We need one small stand-off that serves three jobs on a painted steel frame. Each time it sits on the flat of a 38.1 mm square tube with 4.8 mm corner radii, and its outer face must stand 13.3 mm from the tube.

- Two hold the feet of gas springs. Each takes a shoulder screw with an M6 thread 11 mm long, whose 8 mm shoulder seats on the face. The spring pushes across the screw 6 mm beyond the face, with 600 N normally and up to 1.1 kN if its gas is lost and its lock carries the load.
- Two carry a vessel manifold, about 170 N each, on M6 x 10 screws through 3 mm plate.
- Two carry a terminal box in the same way.

That makes six per cabinet and 3600 a year.

At 3600 a year this is a bar-lathe part: mild steel, turned, drilled, tapped M6 and parted off at 13.3 mm. It is then welded to the tube.

The tube's flat is 38.1 - 2 x 4.8 = 28.5 mm wide. A diameter of 20 mm leaves about 4 mm on each side for the weld. The worst load acts 19.3 mm from the tube: 1.1 kN x 19.3 mm = 21 N·m, which over the 20 mm ring with its 6 mm hole is about 27 MPa at the foot.

The thread runs right through, so the 11 mm screw cannot bottom before its shoulder seats. Both ends are alike, so it cannot be welded on the wrong way round.

The part in FreeCAD (millimetres):

```python
"""Tapped boss."""

import FreeCAD as App
import Part
from FreeCAD import Vector

X_IN = 400
BOX_W = 724
ARM_T = 12.7
X_ARM = BOX_W / 2 + ARM_T
STRUT_SHOULDER = 12
TAPPED_D = 20
TAPPED_L = X_IN - X_ARM - STRUT_SHOULDER

d = TAPPED_D
hole = 6
length = TAPPED_L

boss = Part.makeCylinder(d / 2, length)
bore = Part.makeCylinder(hole / 2, length)

result = boss.cut(bore)
Part.show(result)
```
